Above the rear door of an outdoor charger column, this panel closes the half-round top and gives the door's seal its upper edge. Taking the half circle's centre on the column's rear face as datum, the arched roof ends at a radius of 114 mm, the column's rear strips reach up to centre height with 186 mm between them, the door opening ends 20 mm below, and a 22 mm panel sounder sits 60 mm above; roof and strips are of 1.5 mm sheet. Beside the opening the strips' edges are folded out into gutter lips with round beads, 10 mm behind the datum, which this panel's lower edge must meet at the corners. The shut door's inner face lies 13.5 mm behind the datum and carries foam 5 mm thick, centred 17 mm below it, to be squeezed by 30% in rain (IP54), and a 500 N push on the door can put up to 400 N on this edge; the yearly need is 2,000.

Rain runs down this panel straight toward the door, so the lower edge has to be a gutter as well as a seat for the seal. I fold it outward from the panel's own sheet, which leaves no joint along the top of the opening.

The lip stands 10 mm behind the rear face. That leaves the foam 13.5 − 10 = 3.5 mm of its 5, the 30% asked for. Its rim is curled over to a bead of 3 mm outside radius, since a raw cut edge would dig into the foam. Water caught above the lip runs off to the sides, and down outside the strips' lips. The edge carries the push of 400 N as a beam across the opening: 400 × 186 / 8 = 9,300 N·mm. Lip and the 17 mm of panel above it have a section modulus of about 93 mm³, so the stress is about 100 MPa, half of the 200 MPa or so at which common galvanised sheet yields.

Laser and press brake make it from 1.5 mm galvanised sheet, matching its neighbours, so the butt welds grind flush. The bead has no straight leg to fold over a plain vee, so it is rolled first in a curling die; the lip is then folded with a slim offset punch, as the bead's edge ends up only 7 mm from the panel. The half disc has the roof's 114 mm radius, and the sounder's hole is 22.3 mm. It is powder coated after welding.

The part in CadQuery (millimetres):

```python
"""Rear head. Closes the back above the door; the origin is the arch's centre on the inner face."""

import cadquery as cq

T = 1.5  # sheet of the enclosure
BEND_R = 1.5
FOLD = BEND_R + T
WIDTH, HEIGHT, EDGE_R = 240, 1500, 6
SPRING_Z = HEIGHT - WIDTH / 2  # where the arch begins
FLAT_R = WIDTH / 2 - EDGE_R
OPENING_W, OPENING_Z = 180, (88, 1360)  # door opening: its width, and the heights of its lower and upper edges above the floor
LIP_H = 10
JAMB_X = OPENING_W / 2 + FOLD
SOUNDER_Z = 1440
STOP_HOLE = 22.3  # IEC 60947-5-1


def lip_section(workplane):
    """The gutter lip: it leaves the wall's inner face at the origin toward -x, rises along y and curls back, so that the seal lies on a round bead."""
    curl_y = LIP_H - BEND_R
    return (
        workplane.moveTo(0, 0)
        .radiusArc((-FOLD, FOLD), FOLD)
        .lineTo(-FOLD, curl_y)
        .threePointArc((0, LIP_H + T), (FOLD, curl_y))
        .lineTo(BEND_R, curl_y)
        .threePointArc((0, LIP_H), (-BEND_R, curl_y))
        .lineTo(-BEND_R, FOLD)
        .radiusArc((0, T), -BEND_R)
        .close()
    )


drop = SPRING_Z - OPENING_Z[1] - FOLD
head = (
    cq.Workplane("XY")
    .moveTo(-FLAT_R, 0)
    .threePointArc((0, FLAT_R), (FLAT_R, 0))
    .lineTo(JAMB_X, 0)
    .lineTo(JAMB_X, -drop)
    .lineTo(-JAMB_X, -drop)
    .lineTo(-JAMB_X, 0)
    .close()
    .moveTo(0, SOUNDER_Z - SPRING_Z)
    .circle(STOP_HOLE / 2)
    .extrude(T)
)
lip = lip_section(cq.Workplane("YZ", origin=(0, -drop, 0))).extrude(JAMB_X, both=True)

result = head.union(lip)
```
